A mains transformer has a core of loose steel sheets, 150 x 125 mm in outline and stacked 60 mm high, lying flat on a footed bracket. We need the piece on top that spreads the clamping force over the stack, so that the sheets don't splay or hum.

From the core's centre, four M6 bolts come up at ±62.5 and ±50 mm. Each runs in an insulating bush with a 7.7 mm barrel and a 14 mm flange, which sits on top of your part. The bobbin stands up through the middle, 99.4 mm along the core's long side and 74.4 mm along the short one, and must not be pinched. The assembly is varnished and baked afterwards; we make 400 a year. Watch out for closed metal loops around the core's flux.

Nuts alone would press on four spots and let the sheet edges lift between them. A flat ring with the core's own outline, 150 x 125 mm, carries the force round all four sides.

I cut it by laser from 1.5 mm galvanised steel. The opening is 101 x 76 mm, so the bobbin has 0.8 mm all round, and the border is 24.5 mm wide everywhere. The holes are 8 mm, for the 7.7 mm bushes. They keep the bolts from touching the frame, since bolts, frame and bracket together would make a shorted turn around the core's limbs. The ring itself is harmless as a loop, because the core's flux runs in its plane and not through it.

The bush flanges lie wholly on the border. The outer corners have a 2 mm radius, and tumbling removes the burrs that would stop it lying flat.

The model, in OpenSCAD:

```openscad
// Transformer frame.

$fn = 96;

MAIN = [50, 60, 8];
FRAME_T = 1.5;

function corners(dx, dy) =
    [for (s = [-1, 1], t = [-1, 1]) [s * dx / 2, t * dy / 2]];

function core_holes(core) = corners(2.5 * core[0], 2 * core[0]);

module rounded_rectangle(width, height, r) {
    offset(r = r)
        square([width - 2 * r, height - 2 * r], center = true);
}

module frame_openings(core) {
    a = core[0];
    hole = core[2];
    rounded_rectangle(2 * a + 1, 1.5 * a + 1, 1);
    for (p = core_holes(core))
        translate(p)
            circle(d = hole);
}

module frame_blank(core) {
    difference() {
        rounded_rectangle(3 * core[0], 2.5 * core[0], 2);
        frame_openings(core);
    }
}

linear_extrude(height = FRAME_T)
    frame_blank(MAIN);
```
